We need a roof that sheds falling packaging scraps over the moving carriage of a linear module. It stays still while the carriage runs beneath it and the customer's plate runs above it.

Measure y from the centre line and z from the mounting face. The roof rests on two blocks with tops at z 80, and M3 threads at x 16 and x 823, y ±21. End pieces stand at x 5 and x 830. The carriage's top is at z 75 out to y ±32, slopes down to z 68.5 at y ±44, and stays there out to its two wings. The wings' inner faces are at y ±61 and rise to z 87, where the customer's flat plate lies across them. Allow for a hand pressing with 50 N at mid-length. It has no other support. 500 a year.

The span between screws is 807 mm, and there is room above and below for only a shallow section, so shape has to give the stiffness. A flat 4 mm strip would sag about 1.6 mm under its own weight. I slope the shoulders at 15° and turn the edges down to z 71, which brings the second moment to about 4,300 mm⁴. Own weight then bends it about 0.2 mm and a 50 N hand about 1.9 mm more. The tightest gap under it is 2.5 mm, at the edges, so it stays clear.

A constant section this long is an extrusion: 6063-T6 with an even 4 mm wall and rounded tips, sawn to 824 so that each end has 0.5 mm of clearance, then drilled and anodised. The crown is at z 84. The four M3 screws are countersunk, so nothing stands up into the 3 mm under the customer's plate.

The part in FreeCAD (millimetres):

```python
"""Cover."""

import math
import FreeCAD as App
import Part
from FreeCAD import Vector

WIDTH, HEIGHT = 140, 84
SIDE_TOP, FLANK_Y, CROWN_Y, SHOULDER_ANGLE = 48, 55, 30, 15
FLANK_R = 7
CAP_T = 5
BASE_L = 825
COVER_T, COVER_EDGE_Z, COVER_GAP = 4, 71, 0.5
COVER_SCREW_X, COVER_SCREW_Y = (16, 823), 21
COVER_SCREWS = [(x, s * COVER_SCREW_Y) for x in COVER_SCREW_X for s in (-1, 1)]
SCREW = {3: (0.5, 3.4, 6.5, 3.5, 5.5, 2.5), 4: (0.7, 4.5, 8, 4.5, 7, 3), 5: (0.8, 5.5, 9.5, 5.5, 8.5, 4), 6: (1, 6.6, 11, 6.5, 10, 5)}
SUNK_HEAD = 6.72  # countersunk M3


def countersunk(point):
    """A cutter for a 90 degree countersunk hole, down from the point."""
    hole_r, head_r = SCREW[3][1] / 2, SUNK_HEAD / 2
    depth = head_r - hole_r
    down = Vector(0, 0, -1)
    head = Part.makeCone(head_r, hole_r, depth, point, down)
    hole = Part.makeCylinder(hole_r, 2 * COVER_T, point + down * depth, down)
    return head.fuse(hole)


def symmetric(half):
    """An outline from the corners (u, v, radius) of its right half."""
    corners = half + [(-u, v, r) for u, v, r in reversed(half)]
    points = [Vector(0, u, v) for u, v, r in corners]
    rounded = []
    for i, (u, v, r) in enumerate(corners):
        p = points[i]
        if not r:
            rounded.append((p,))
            continue
        a = (points[i - 1] - p).normalize()
        b = (points[(i + 1) % len(points)] - p).normalize()
        inward = (a + b).normalize()
        angle = a.getAngle(b) / 2
        length = r / math.tan(angle)
        middle = p + inward * (r / math.sin(angle) - r)
        rounded.append((p + a * length, middle, p + b * length))

    edges = []
    for i, corner in enumerate(rounded):
        edges.append(Part.makeLine(rounded[i - 1][-1], corner[0]))
        if len(corner) == 3:
            edges.append(Part.Arc(*corner).toShape())
    return Part.Face(Part.Wire(edges))


def cover_section():
    shoulder = math.radians(SHOULDER_ANGLE)
    flank_z = HEIGHT - (FLANK_Y - CROWN_Y) * math.tan(shoulder)
    side = math.atan2(flank_z - SIDE_TOP, WIDTH / 2 - FLANK_Y)
    edge_y = FLANK_Y + (flank_z - COVER_EDGE_Z) / math.tan(side)

    # the inner corners lie COVER_T inside both neighbouring walls
    inner_crown_y = CROWN_Y - COVER_T * math.tan(shoulder / 2)
    miter = COVER_T / (1 + math.cos(side - shoulder))
    inner_flank_y = FLANK_Y - miter * (math.sin(side) + math.sin(shoulder))
    inner_flank_z = flank_z - miter * (math.cos(side) + math.cos(shoulder))
    inner_edge_y = edge_y - COVER_T / math.sin(side)

    return symmetric([
        (inner_crown_y, HEIGHT - COVER_T, 0),
        (inner_flank_y, inner_flank_z, FLANK_R - COVER_T),
        (inner_edge_y, COVER_EDGE_Z, 0.8),
        (edge_y, COVER_EDGE_Z, 0.8),
        (FLANK_Y, flank_z, FLANK_R),
        (CROWN_Y, HEIGHT, 0),
    ])


section = cover_section().translated(Vector(CAP_T + COVER_GAP, 0, 0))
cover = section.extrude(Vector(BASE_L - 2 * COVER_GAP, 0, 0))
cover = cover.cut([countersunk(Vector(x, y, HEIGHT)) for x, y in COVER_SCREWS])

result = cover
Part.show(result)
```
